Cables to a robot's wrist pass through the middle of a hollow reducer, whose greased input shaft spins round them. A tube has to keep cables and grease apart. Depths are from the end face of the reducer's output.

- Output bore: 25.96 mm, 12 mm deep. The tube is held here and turns with the output, at up to 50 rpm.
- From 13 to 97 mm deep it passes through parts with a 29 mm bore, turning at up to 2,500 rpm. It must not touch them.
- A lip seal 25 × 35 × 7 sits from 107 to 114 mm deep in a fixed wall, and runs on the tube.
- The tube may reach 117 mm deep, and stand 5 mm proud of the output.
- Plugs of 9.5 × 11 mm must pass inside.
- It goes in from the output's side.
- 400 a year.

The seal sets the outside at 25 mm, which leaves 2 mm to the spinning parts. A bore of 21 mm passes the plugs, at most 14.5 mm over their corners, and leaves a 2 mm wall.

If the whole tube were a press fit, its seal track would be scraped on the way in. So only a short seat of 26 mm, 10 mm long behind a 2 mm taper, grips the output's bore, with 0.04 mm of interference. The 25 mm track passes that bore freely. A collar, 28 mm across and 3 mm thick, stops the tube at its depth. The other end lies at 116 mm, 2 mm beyond the seal. A chamfer of 0.6 mm at 45° wouldn't open the lip safely: it would leave the end 23.8 mm across, where a seal for a 25 mm shaft needs about 22.5 mm, so the edge could fold or cut the lip. So this end has a taper from 25 to 22.5 mm, 2.2 mm long, at 30° to the axis. It starts 0.2 mm inside the seal's outer face, well clear of the lip, which runs near the middle of the seal's width. The bore's chamfer is 0.6 mm at the collar but only 0.3 mm here, which leaves an end face 0.45 mm wide.

At 50 rpm the lip rubs at only 65 mm/s, so plain C45 will do without hardening. The tube is turned from thick-walled stock, with both bore ends chamfered for the cables.

The model, in build123d:

```python
"""Roll tube."""

import math
from collections import namedtuple
from build123d import *

LEAD = 0.6  # chamfer of the bore at the collar
SEAL_LEAD, SEAL_LEAD_ANGLE = 1.25, 30  # the far end's taper, which opens the seal's lip: its depth, and its angle to the axis
Ring = namedtuple("Ring", "bore outside width")
ROLL_SEAL = Ring(25, 35, 7)
Tube = namedtuple("Tube", "d bore collar length seat seat_l grip")
ROLL_TUBE = Tube(ROLL_SEAL.bore, 21, 28, 116, 26, 12, 0.04)
COLLAR_T = 3


def outline(*corners):
    """A face on XY through (x, y) or (x, y, size): a size above 0 rounds that corner, one below 0 chamfers it."""
    edges, ends = [], []
    for k, corner in enumerate(corners):
        here, size = Vector(corner[:2]), corner[2] if len(corner) > 2 else 0
        back, on = ((Vector(corners[(k + step) % len(corners)][:2]) - here).normalized() for step in (-1, 1))
        half = math.acos(max(-1, min(1, back.dot(on)))) / 2
        reach = size / math.tan(half) if size > 0 else -size
        ends.append((here + back * reach, here + on * reach))
        if size > 0:
            edges.append(Edge.make_tangent_arc(ends[-1][0], -back, ends[-1][1]))
        elif size < 0:
            edges.append(Edge.make_line(*ends[-1]))
    edges += [Edge.make_line(a[1], b[0]) for a, b in zip(ends, ends[1:] + ends[:1]) if (a[1] - b[0]).length > 1e-6]
    face = Face(Wire(edges))
    return face if face.normal_at().Z > 0 else -face


def turned(*corners):
    """The solid that a profile of (radius, z) corners sweeps about z."""
    return Solid.revolve(Plane.XZ * outline(*corners), 360, Axis.Z)


def lathe_part(outside, inside):
    return turned(*outside, *inside[::-1])


def tube_profile(tube):
    seat = [(tube.d / 2, -tube.seat_l), (tube.seat / 2, 2 - tube.seat_l), (tube.seat / 2, 0)]
    taper = [(tube.d / 2 - SEAL_LEAD, -tube.length), (tube.d / 2, SEAL_LEAD / math.tan(math.radians(SEAL_LEAD_ANGLE)) - tube.length)]
    inside = [(tube.bore / 2, -tube.length, -0.3), (tube.bore / 2, COLLAR_T, -LEAD)]  # the small chamfer leaves an end face inside the taper
    return [*taper, *seat, (tube.collar / 2, 0), (tube.collar / 2, COLLAR_T, -0.3)], inside


tube = ROLL_TUBE

with BuildPart() as part:
    add(lathe_part(*tube_profile(tube)))

result = part.part
```
